Vessels on a shaker are pinched between padded bars; this is the core of one. It spans two upright sheet walls, 2 mm thick, whose inner faces lie 130 mm either side of its middle. It rides in slots in them, up to 10.5 mm wide.

At each end a hand knob bears on the wall's outer face, and its M5 stud reaches in to 119 mm from the bar's middle. Tightened to 1 N m, it pulls with about 1 kN and must trap the wall between knob and bar. The walls can spring inwards by 0.5 mm each. With the knobs loose the bar must slide freely.

A foam sleeve, 258 mm long with a 15.5 mm bore, covers it and must not slip round. A vessel pushes sideways with up to 15 N. Keep it light; it gets wet. 9,000 a year.

The slot sets the least diameter: the end must bear on both of its edges, so anything up to 10.5 mm would pull through. At 16 mm, less a 0.3 mm chamfer, each edge gets about 2.4 mm of support with the bar centred. The same size stretches the sleeve's bore by 0.5 mm, which stops it slipping.

Stiffness is ample. With 15 N in the middle the bar bends by about 0.02 mm, so aluminium will do. It weighs 0.14 kg, against 0.41 in steel, and doesn't rust.

The bar is 259.2 mm long, 0.4 mm short of each wall. That lets it slide when loose, and the walls spring shut on it when the knobs are tightened.

I saw it from 16 mm rod, face both ends to length and tap them M5. The stud engages by 10.6 mm, over twice its diameter. The thread is 18 mm deep, so the stud never reaches its end.

The part in CadQuery (millimetres):

```python
"""Bar."""

import cadquery as cq

SHEET = 2
TRAY_D = 264
BAR_D = 16
STUD_D, STUD_PITCH, BAR_TAP = 5, 0.8, 18
BAR_PLAY = 0.4  # at each end; the wall springs it shut as the knob is tightened
BAR_L = TRAY_D - 2 * (SHEET + BAR_PLAY)

bar = cq.Workplane("XY").cylinder(BAR_L, BAR_D / 2).edges("%CIRCLE").chamfer(0.3)
for end in (">Z", "<Z"):
    bar = (
        bar.faces(end)
        .workplane()
        .cboreHole(STUD_D - STUD_PITCH, STUD_D, BAR_TAP, BAR_TAP + 3 * STUD_PITCH)
    )

result = bar
```
